The head of an arm cylinder on a demolition robot guides the rod, seals it and stops the piston at full stroke. We need 60 a year.

Measure from the head's inner face, where the piston stops, outward.

- Barrel: bore 63 as far as 16 mm, then a lead-in. Thread M67 x 1.5 from 22 to 33 mm, where the barrel ends. Outside diameter 73.
- A 6 mm oil port opens into the bore at 4 mm and must never be shut off.
- Rod: 35 mm, hard-chromed.
- Seals already chosen: rod seal 35 x 43 x 6, wiper 35 x 43 x 5 to ISO 6195 A, O-ring 58 x 3 against the bore.

Pressure is 180 bar. The piston can push on the head with 56.1 kN. The rod comes back covered in concrete dust, and a fitter must be able to unscrew the head on site.

The rod slides directly in this part, so I choose ductile iron: its graphite helps a chromed rod to run, and no separate guide bush is needed. It is turned from continuously cast bar and blackened.

The bore is 35.1 mm, and 19 mm of it guides the rod ahead of the seal. The rod seal's groove follows from 19 to 25.5 mm and the wiper's from 30.5 to 35.5, so dust is scraped off before it reaches the seal.

Outside, the first 8 mm is reduced to 55 mm diameter. Oil from the port can flow round it even with the piston against the face. The O-ring groove ends at 15.5 mm, still inside the plain bore.

The thread is 11 mm long, and 8 mm of it engages the barrel's. Over half that cylinder, 3.14 x 67 x 8 / 2 = 842 mm², the piston's push gives 67 MPa of shear.

A 5 mm flange of 73 mm diameter stops on the barrel's end. Two 4 mm holes in it take a pin spanner.

CAD program (OpenSCAD, mm):

```openscad
// Large gland.

$fn = 180;
eps = 0.01;

ram_bore = 63;
ram_rod = 35;
RAM_WALL = 5;
GLAND_NOSE = 8;
GLAND_SEAT = 19;
GLAND_INSIDE = 33;
GLAND_LENGTH = 38;
ROD_SEAL_AT = 19;
ROD_SEAL_GROOVE = 6.5;
WIPER_AT = 30.5;  // the wiper's housing is ISO 6195 A
WIPER_GROOVE = 5;
GLAND_RING_AT = 11.5;

outside = ram_bore + 2 * RAM_WALL;
seat = ram_bore - 0.06;
ring = ram_bore - 4.8;
thread = ram_bore + 4;
bore = ram_rod + 0.1;
seal = ROD_SEAL_AT + ROD_SEAL_GROOVE;
wiper = WIPER_AT + WIPER_GROOVE;

function unit(v) = v / norm(v);

// The section of a turned piece, [diameter, z] or [diameter, z, chamfer], for a revolve about Z.
module half_section(nodes) {
    n = len(nodes);
    plain = [for (p = nodes) [p[0] / 2, p[1]]];
    polygon([
        for (k = [0 : n - 1])
            each (len(nodes[k]) > 2
                ? [for (j = [k + n - 1, k + 1]) plain[k] + nodes[k][2] * unit(plain[j % n] - plain[k])]
                : [plain[k]])
    ]);
}

module bolt_circle(pcd, count, first = 0) {
    for (k = [0 : count - 1])
        rotate([0, 0, first + 360 * k / count])
            translate([pcd / 2, 0, 0])
                children();
}

difference() {
    rotate_extrude()
        half_section([
            [bore, 0, 0.5],
            [ram_bore - 8, 0, 0.5],
            [ram_bore - 8, GLAND_NOSE],
            [seat, GLAND_NOSE, 0.8],
            [seat, GLAND_RING_AT],
            [ring, GLAND_RING_AT],
            [ring, GLAND_RING_AT + 4],
            [seat, GLAND_RING_AT + 4],
            [seat, GLAND_SEAT],
            [thread, GLAND_SEAT, 1],
            [thread, GLAND_INSIDE - 3],
            [thread - 2.4, GLAND_INSIDE - 3],
            [thread - 2.4, GLAND_INSIDE],
            [outside, GLAND_INSIDE],
            [outside, GLAND_LENGTH, 1],
            [ram_rod + 6, GLAND_LENGTH],
            [ram_rod + 6, wiper],
            [ram_rod + 8, wiper],
            [ram_rod + 8, WIPER_AT],
            [bore, WIPER_AT],
            [bore, seal],
            [ram_rod + 8, seal],
            [ram_rod + 8, ROD_SEAL_AT],
            [bore, ROD_SEAL_AT]
        ]);

    // for a pin spanner
    bolt_circle(ram_bore - 2, 2)
        translate([0, 0, GLAND_LENGTH - 3])
            cylinder(d = 4, h = 3 + eps);
}
```
